- Lower blade for one side of a chip: the leads' feet are pressed flat on it, then cut off at its edge. 40 a year.
- Datum: y 0 is the chip body's side, positive outward; z 0 is the top of the slide that carries the blade.
- Feet must lie at z 12.
- Anvil inside it: outer face at y 1.5, moves vertically. Its foot lies in a slide pocket 90 mm long that reaches y 12, and rises to z −0.5.
- Upper blade: vertical face at y 3.22. Leads are 0.2 mm thick; the cutting gap should be a tenth of that.
- Slide: 128 mm long; M4 threads at (±26, 22), 4 mm dowels at (±12, 22).
- Offcuts must drop clear outside the edge. They are sucked out of a trough between the edge and a fence, 6.5 mm high, which stands on the blade's plate from y 13 to 30 under the same two screws.
- Load: 2.1 kN down and about 0.4 kN sideways, over a row 56 mm long.

Feet and cut both depend on one narrow rib. Its outer edge stands at y 3.20, which leaves the 0.02 mm gap. Its inner face stands at 1.6, which clears the moving anvil by 0.1 mm. So the land is 1.6 mm wide.

It rises only 4 mm from an 8 mm plate, because height costs strength: 0.4 kN x 4 mm on a root 56 x 1.6 mm gives 67 N/mm². Those 4 mm are also the drop for the offcuts.

The plate is 127.8 mm long, nearly the slide's length, so it covers the anvil's pocket and keeps the anvil from lifting out. Two screws hold it, and two dowels fix the edge's position.

O1 tool steel is milled soft with stock on the working faces, hardened to 60 HRC for the edge's sake, and ground. The dowel holes are left small and wire-cut to 4.01 mm after hardening, as O1 can grow by 0.1%, or 0.024 mm over their 24 mm spacing.

The land meets the plate in a radius of 0.5 mm, as steel this hard can crack at a sharp inner corner, in the quench or under load. The upper blade stops 3 mm above the plate, and so clears it.

CAD program (FreeCAD, mm):

```python
"""Bottom cutter."""

import FreeCAD as App
import Part
from FreeCAD import Vector


def both(size, middle=0):
    return (middle - size, middle + size)


CLEAR = {3: 3.4, 4: 4.5, 5: 5.5, 6: 6.6, 8: 9, 10: 11, 12: 13.5}
BED_Z = (64, 89)
WAY_H = 13
SLIDE_HALF = 64
LOWER_SLIDE_Z = (BED_Z[1] + WAY_H, 152)
SHOULDER = 1.5
FOOT_END = 3.2
TOOL_PLAY = 0.1
DIE_T = 8
DIE_BACK = 30
LAND_Z = 164
ROOT_R = 0.5  # where the land meets the plate: a sharp corner could crack
TOOL_SCREWS, TOOL_DOWELS = [(x, 22) for x in both(26)], [(x, 22) for x in both(12)]


def holes(shape, points, z, d, depth):
    return shape.cut([Part.makeCylinder(d / 2, depth, Vector(x, y, z - depth)) for x, y in points])


def tool_bar(section, half):
    points = [Vector(-half, y, z) for y, z in section]
    face = Part.Face(Part.makePolygon(points + points[:1]))
    return face.extrude(Vector(2 * half, 0, 0))


def make_bottom_cutter():
    """The slide's top is z = 152 here, and z 0 in the brief. The blade is nearly as long as its slide, and so covers the anvil's pocket."""
    low, inner = LOWER_SLIDE_Z[1], SHOULDER + TOOL_PLAY
    # its land sets the feet and the land's outer edge shears them
    die = tool_bar([(inner, low), (DIE_BACK, low), (DIE_BACK, low + DIE_T), (FOOT_END, low + DIE_T), (FOOT_END, LAND_Z), (inner, LAND_Z)], SLIDE_HALF - TOOL_PLAY)
    root = Vector(0, FOOT_END, low + DIE_T)
    die = die.makeFillet(ROOT_R, [e for e in die.Edges if e.CenterOfMass.distanceToPoint(root) < 0.01])
    die = holes(die, TOOL_SCREWS, low + DIE_T, CLEAR[4], DIE_T)
    die = holes(die, TOOL_DOWELS, low + DIE_T, 4.01, DIE_T)
    return die


result = make_bottom_cutter()
Part.show(result)
```
